- One of two hangers that carry the lifting squeegee linkage of a floor-cleaning robot under its frame.
- Datum: the pivot axis, which runs across the robot.
- Frame neighbour: a 50.8 mm square steel tube, parallel to the axis. Its front face lies 29.2 mm behind the axis and its underside 112 mm above. A floor plate lies on top of the tube.
- Pivot neighbour: a flanged plastic bush, pressed into a 14 mm seat; its flange is 26 mm across and bears on the hanger's inner face.
- Both hangers' seats must share one axis, with about 330 mm between them.
- Motion: the linkage swings 15.5° up and about 11° down.
- Load: the lift actuator peaks at 1,200 N, nearly level, so 600 N per hanger.
- Wet floor below, with detergent spray.
- 600 a year.

The hanger must bring a level 600 N from a pivot up to a tube 112 mm higher. A flat plate in the plane of that force does it, so I laser-cut it from 6.35 mm S235, weld it to the frame and powder coat both together.

The top is notched round the tube's lower front corner. It bears 40 mm along the underside and 38 mm up the front face, so the welds lie in two directions and resist the turning moment. Just under the tube the plate is about 77 mm wide: 600 × 112 = 67 Nm gives some 11 MPa. From there it tapers to the pivot, where the moment vanishes.

The eye has a radius of 18 mm. That backs the whole 26 mm flange and leaves 11 mm of steel round the bush.

Welding would pull two finished seats out of line, so both are to be reamed together afterwards. A hole cut at 14 mm would leave the reamer nothing to cut, so the hole in the blank is 13 mm. That leaves 0.5 mm a side, which trues a seat that welding has pulled up to 0.5 mm off the axis. It is more than a reamer should take alone: once the frame is welded and coated, a core drill guided in a jig opens both seats in line to 13.7 mm, and they are then line-reamed to 14 mm.

The model, in CadQuery:

```python
"""Yoke hanger."""

import cadquery as cq

PLATE = 6.35
BUSH_D = 14
REAM = 1  # left on the seat's diameter, for line-reaming to BUSH_D after welding
RAIL = 50.8
RAIL_Z = 240
RAIL_Y = (-930, 175)
CROSS_Y = [RAIL_Y[0] + RAIL / 2, -745, -350, -200, RAIL_Y[1] - RAIL / 2]
YOKE_Y = 95
YOKE_Z = 128

face, under = CROSS_Y[-1] - RAIL / 2 - YOKE_Y, RAIL_Z - YOKE_Z
hanger = (
    cq.Workplane("XY")
    .polyline([(-18, 0), (18, 0), (face + 40, under), (face, under), (face, under + 38), (-5, under + 38)])
    .close()
    .extrude(PLATE)
    .union(cq.Workplane("XY").circle(18).extrude(PLATE))
    .cut(cq.Workplane("XY").circle((BUSH_D - REAM) / 2).extrude(PLATE))
)

result = hanger
```
